A cooling fan is mounted outside an airborne sensor's case, on its right-hand wall. This ring surrounds the fan and holds it there.

Heights are from the wall's outer face, radii from the fan's axis:

- Fan: a round frame 66 mm in diameter and 10 mm high, with a 47 mm opening. Its four screw holes lie on a 59 mm circle.
- A wire finger guard goes on top, with four flat eyes 8 mm across on the same circle.
- Four M2.5 × 25 screws pass through guard, ring and fan into the wall.
- The air stream must not be narrowed.
- The fan's frame is plastic and needs cover from knocks.
- Room without the guard: 80 mm across up to 13 mm high. Above that, a clamp of the cage that carries the sensor reaches in. At its nearest it is 34.6 mm from the axis at 15 mm high, and 32 mm at 18 mm.
- 300 a year.

Fan, opening and screw circle are all concentric, so the ring is turned from 6061 and only its four 2.9 mm holes are drilled, in a jig.

In section it is an upside-down L. The skirt is 1.5 mm thick and reaches down to the wall. Its inside measures 69 mm, so the fan's frame has 1.5 mm of air all round and a knock goes into the case. The flange begins at 10.5 mm, 0.5 mm above the fan, and a soft foam ring 1 mm thick is squeezed in between. With the flange at exactly the fan's height, skirt and fan couldn't both be sure to seat: a frame 0.2 mm low would lie loose, and one 0.2 mm high would lift the skirt off the wall. With the foam, which such frames squeeze to 0.7 or 0.3 mm, the skirt seats on the wall and the fan is held. The foam ring measures 50 mm inside and 66 mm outside, clear of the air stream, and has holes for the four screws. As it is soft, the screws are tightened only lightly, so that they don't bend the wall up inside the skirt, and threadlocker secures them.

The flange's opening is 47 mm, like the fan's, and leaves the air stream free. The flange is 4.5 mm thick, which brings the top to 15 mm. That face is flat and wide enough to support the guard's eyes. The outside is 72 mm across, and its upper edge is chamfered by 2 mm. With 1 mm, the top face would end at a radius of 35 mm, 0.4 mm beyond the clamp's nearest place, and the two could touch. With 2 mm it ends at 34 mm, which leaves the clamp 0.6 mm, and still supports the eyes, which reach 33.5 mm.

The part in CadQuery (millimetres):

```python
"""Side bezel."""

import cadquery as cq

CLEAR = {2: 2.4, 2.5: 2.9, 3: 3.4, 4: 4.5}
FAN_CIRCLE = 59
FAN_H = 10
BEZEL_H = 15
FOAM_GAP = 0.5  # for a soft foam ring 1 mm thick, so that the skirt seats and the fan is held

ledge = FAN_H + FOAM_GAP
edge = 2  # the side's larger chamfer clears the cage's clamp
SIDE_BEZEL_ROWS = [
    (34.5, 0),
    (36, 0),
    (36, BEZEL_H - edge),
    (36 - edge, BEZEL_H),
    (24, BEZEL_H),
    (23.5, 14.5),
    (23.5, ledge),
    (34.5, ledge),
]

bezel = (
    cq.Workplane("XZ")
    .polyline(SIDE_BEZEL_ROWS)
    .close()
    .revolve(360, (0, 0, 0), (0, 1, 0))
    .faces(">Z")
    .workplane(origin=(0, 0, 0))
    .polarArray(FAN_CIRCLE / 2, 0, 360, 4)
    .hole(CLEAR[2.5])
)

result = bezel
```
